Please close the back of a hollow prosthetic palm. The cover comes off whenever a finger is changed, and carries no load but handling. Datum: centre of the wrist face; x to the little finger, y to the back, z up, in mm.

The palm is open behind y = 3, from z 30 upward. It is 62 wide at z 34, 80 at z 83 and 69 at z 116, and the cover continues its outside. Four M3 inserts start at y = 1.5 under recesses at least 6.8 wide, at (x, z) (-6.5, 109), (28, 85), (-23, 43) and (23, 43); screws are M3x10.

Finger sockets, 17.2 x 14.7, reach into the opening from 5 to 14 below roots at (-21, -5, 143), (-0.5, -5, 142.5), (18.5, -4, 138) and (35.5, -2, 124). They lean forward 32, 31, 16 and -4 degrees, splay -12, -5, 18 and 45, and turn 9, 1, 0 and 12 about their own axes. A soft finger collar, 16.8 x 14.6, fills the 5 between each socket and its root. Below each socket, circlip and air nipple need a room 12.5 wide and 10 long. Air tubes bend below them and need room to y = 13, from z 119 to 128. Five a year.

The cover is a curved shell of about 3 mm in PLA, printed with its outside up on supports and in 0.15 mm layers, since this is the face people see.

It keeps 0.5 mm from the palm's edge and from the finger sockets, so printed errors don't hold it open. Only its four bosses touch. Each ends in a 6.4 mm pilot, 1.5 high with a 0.4 mm chamfer, which finds the palm's recess before the screw goes in. The heads sit in 6.5 mm counterbores, 3.5 mm behind the joint plane, so 5 mm of each M3x10 reaches the insert.

Under the knuckles the inside is hollowed over 40 mm of width and 9 mm of height, back to y = 13.5. Without that the tubes would be pinched where they turn down. One upper corner is cut off beside the index finger.

The part in CadQuery (millimetres):

```python
"""Back cover. The wrist face, z 0 of the datum, lies at z 195 here; x and y are the same."""

import math
import cadquery as cq

PLAY = 0.2  # a side, between printed pieces
SCREW_HOLE = 3.6
SCREW_BORE = 6.5
SCREW_GRIP = 5
BOSS_D = 9.5
FINGER_WALL = 2
CHAMBER_R, CHAMBER_DEPTH = 6, 9.5  # the finger's air chamber: a half round with short straight sides
FINGER_R = CHAMBER_R + FINGER_WALL
FLOOR_Y = -CHAMBER_DEPTH / 2
ROUND_Y = CHAMBER_DEPTH / 2 - CHAMBER_R  # centre of the round back
FLAT_Y = FLOOR_Y - FINGER_WALL
COLLAR_CORNER = 2.5
COLLAR_R, COLLAR_FLAT, COLLAR_H = FINGER_R + 0.4, FLAT_Y - 0.7, 5
SHANK_R, SHANK_FLAT, SHANK_H = CHAMBER_R + 0.8, FLOOR_Y - 0.8, 6
SOCKET_FLOOR = 3
SOCKET_WALL = 1.8
CLIP_SEAT = -(COLLAR_H + SHANK_H + SOCKET_FLOOR)
CLIP_ROOM = 12.5
NIPPLE_D = 6
DIGITS = {
    "index": ((-21, -5, 338), (32, -12, 9)),
    "middle": ((-0.5, -5, 337.5), (31, -5, 1)),
    "ring": ((18.5, -4, 333), (16, 18, 0)),
    "little": ((35.5, -2, 319), (-4, 45, 12)),
}
SEAM = 0.5
PILOT_D = 6.4
PILOT_H = 1.5
RING_TOP = 195
WRIST_FLOOR = 8
STUB = [(RING_TOP, -31.2, 31.2, 23.2, -23.2, -23.2, -23.2, 2), (203, -29.8, 29.8, 22.2, -22.2, -22.2, -22.2, 2), (211, -28.5, 28.5, 21.5, -21.5, -21.5, -21.5, 2),
        (221, -28.5, 28.5, 21, -21, -21, -21, 2.1), (233, -28, 28, 18.5, -20, -17.5, -19, 2.1)]
HAND = [
    (223, -31, 23, 17, -29, -12, -14, 3.2),
    (229, -31, 31, 20.5, -30, -19, -20, 3.2),
    (237, -32, 37, 21, -30, -19.5, -23, 3.2),
    (247, -33.5, 40.5, 21, -30, -18, -24, 3.2),
    (257, -36, 41, 20.5, -30.5, -17, -23, 3.2),
    (267, -39, 40.5, 20, -31, -16, -21, 3.2),
    (278, -40, 40, 19.5, -30, -15.5, -19, 3.2),
    (289, -38, 39.5, 19, -25, -15, -17.5, 3.3),
    (300, -33, 39.5, 18.7, -19, -15, -16.5, 3.5),
    (311, -30.5, 38.5, 18.2, -16, -16, -16, 3.7),
    (320, -29.5, 31, 17, -15, -15.5, -14.5, 3.7),
    (327, -29, 20, 15, -13.5, -13.5, -12.5, 3.7),
    (330.5, -28.5, 9, 12.5, -11, -11, -10, 3.7),
]
ROOM = [
    (RING_TOP + WRIST_FLOOR, -23.5, 23.5, 16.8, -16.8, -16.8, -16.8, 2),
    (208, -25, 25, 18, -18, -18, -18, 2),
    (215, -25.4, 25.4, 18.2, -18.2, -18.2, -18.2, 2),
    (223, -25.5, 25.5, 17.5, -18, -17, -17, 2.1),
    (233, -27.5, 29.5, 17, -23, -15.5, -17, 2.7),
    (245, -30, 36.5, 18, -26, -15, -21, 3.2),
    (257, -33, 38, 17.5, -26.5, -13.5, -20, 3.2),
    (268, -36, 37.5, 17, -27, -12.5, -18, 3.2),
    (279, -37, 37, 16.5, -25.5, -12, -16, 3.2),
    (289, -34.5, 36.5, 16, -21.5, -12, -14.5, 3.3),
    (299, -30, 35.5, 15.8, -16, -12, -13.5, 3.5),
    (308, -27.8, 29, 15.5, -13.5, -12.5, -13, 3.7),
    (317, -26.8, 17, 14.5, -12, -12.5, -12, 3.7),
]
THENAR_AT, HOLLOW_AT, HEEL_AT = 0.1, 0.5, 0.85  # shares of the width
OUTLINE_POINTS = 28
COVER_Y, COVER_Z = 3, 225
COVER_STEP = (-26, 0, 323.5)  # its corner ends below the index finger's knuckle
KNUCKLE_ROOM_AT, KNUCKLE_ROOM, KNUCKLE_ROOM_H = (-3.5, 3, 314), (40, 21, 6), 9  # in the cover, where the tubes bend down from the nipples
COVER_SCREWS = [(-6.5, 304), (28, 280), (-23, 238), (23, 238)]


def digit_root(at, turns):
    """The place of a digit, turned about its own x, then y, then z."""
    x, y, z = turns
    return (
        cq.Location(at)
        * cq.Location((0, 0, 0), (1, 0, 0), x)
        * cq.Location((0, 0, 0), (0, 1, 0), y)
        * cq.Location((0, 0, 0), (0, 0, 1), z)
    )


def half_round(radius, flat, corner):
    """The D section of a digit, below its collar: round at the back, flat toward the grasp."""
    return (
        cq.Workplane("XY", origin=(0, 0, -COLLAR_H))
        .moveTo(corner - radius, flat)
        .lineTo(radius - corner, flat)
        .tangentArcPoint((corner, corner))
        .lineTo(radius, ROUND_Y)
        .threePointArc((0, ROUND_Y + radius), (-radius, ROUND_Y))
        .lineTo(-radius, flat + corner)
        .tangentArcPoint((corner, -corner))
        .close()
    )


def digit_socket(reach):
    """What a digit takes out of its holder: room for the collar, the D socket, the nipple's hole and room for the circlip."""
    collar = half_round(COLLAR_R + PLAY, COLLAR_FLAT - PLAY, COLLAR_CORNER).extrude(3 * COLLAR_H)
    shank = half_round(SHANK_R + PLAY / 2, SHANK_FLAT - PLAY / 2, 1).extrude(-SHANK_H)
    hole_r, shank_end = NIPPLE_D / 2 + PLAY, -COLLAR_H - SHANK_H
    nipple = (
        cq.Workplane("XZ")
        .polyline([
            (0, CLIP_SEAT - reach),
            (CLIP_ROOM / 2, CLIP_SEAT - reach),
            (CLIP_ROOM / 2, CLIP_SEAT),
            (hole_r, CLIP_SEAT),
            (hole_r, shank_end - 0.6),
            (hole_r + 0.6, shank_end),  # lead-in
            (0, shank_end),
        ])
        .close()
        .revolve(360, (0, 0), (0, 1))
    )
    return collar.union(shank).union(nipple)


def outline(z, left, right, back, thenar, hollow, heel, full):
    """A level section of the hand: a full oval whose front rises at the thenar bulge and the heel and sinks between them."""

    def ease(a, b, share):
        share = min(max(share, 0), 1)
        return a + (b - a) * share * share * (3 - 2 * share)

    points = []
    for k in range(OUTLINE_POINTS):
        turn = 2 * math.pi * (k / OUTLINE_POINTS + 0.25)
        reach = (abs(math.cos(turn)) ** full + abs(math.sin(turn)) ** full) ** (-1 / full)
        across, deep = (1 + reach * math.cos(turn)) / 2, reach * math.sin(turn)
        front = ease(ease(thenar, hollow, (across - THENAR_AT) / (HOLLOW_AT - THENAR_AT)), heel, (across - HOLLOW_AT) / (HEEL_AT - HOLLOW_AT))
        points.append(cq.Vector(left + (right - left) * across, abs(deep) * (back if deep > 0 else front), z))
    return cq.Wire.assembleEdges([cq.Edge.makeSpline(points, periodic=True, parameters=list(range(OUTLINE_POINTS + 1)))])


def lofted(rows):
    return cq.Workplane(obj=cq.Solid.makeLoft([outline(*row) for row in rows]))


def hand_shell():
    """Palm, wrist stub and back of the hand as one hollow skin."""
    return lofted(HAND).union(lofted(STUB)).cut(lofted(ROOM))


def socket_pad(grow=0):
    return half_round(SHANK_R + SOCKET_WALL + grow, SHANK_FLAT - SOCKET_WALL - grow, 2.5).extrude(-(SHANK_H + SOCKET_FLOOR + grow))


def hand_core():
    """The room inside the hand, grown 1.2 mm into the skin."""
    return lofted([(z, left - 1.2, right + 1.2, back + 1.2, thenar - 1.2, hollow - 1.2, heel - 1.2, full) for z, left, right, back, thenar, hollow, heel, full in ROOM])


def at_screws(y):
    """The screws' axes at a height y; extrusions run toward the palm, negative ones toward the back."""
    return cq.Workplane("XZ", origin=(0, y, 0)).pushPoints(COVER_SCREWS)


bosses = at_screws(COVER_Y).circle(BOSS_D / 2).extrude(-30).intersect(hand_core())

cover = (
    hand_shell()
    .intersect(
        cq.Workplane("XY", origin=(0, COVER_Y + SEAM, COVER_Z + SEAM))
        .box(100, 40, 120, centered=(True, False, False))
    )
    .cut(cq.Workplane("XY", origin=COVER_STEP).center(-10, 20).rect(20, 40).extrude(20))
    .union(bosses)
)

for name, (at, turns) in DIGITS.items():
    root = digit_root(at, turns)
    socket = digit_socket(14 if name == "little" else 10)
    cover = cover.cut(cq.Workplane(obj=socket_pad(grow=SEAM).val().moved(root)))
    cover = cover.cut(cq.Workplane(obj=socket.val().moved(root)))

room_width, room_depth, room_corner = KNUCKLE_ROOM
cover = cover.cut(
    cq.Workplane("XY", origin=KNUCKLE_ROOM_AT)
    .rect(room_width, room_depth)
    .extrude(KNUCKLE_ROOM_H)
    .edges("|Z")
    .fillet(room_corner)
)

pilots = at_screws(COVER_Y).circle(PILOT_D / 2).extrude(PILOT_H).faces("<Y").edges().chamfer(0.4)
# Through a pilot and its boss, counterbored from outside.
screw_holes = at_screws(COVER_Y).circle(SCREW_HOLE / 2).extrude(2 * SCREW_GRIP, both=True)
screw_bores = at_screws(COVER_Y + SCREW_GRIP - PILOT_H).circle(SCREW_BORE / 2).extrude(-40)

result = cover.union(pilots).cut(screw_holes).cut(screw_bores)
```
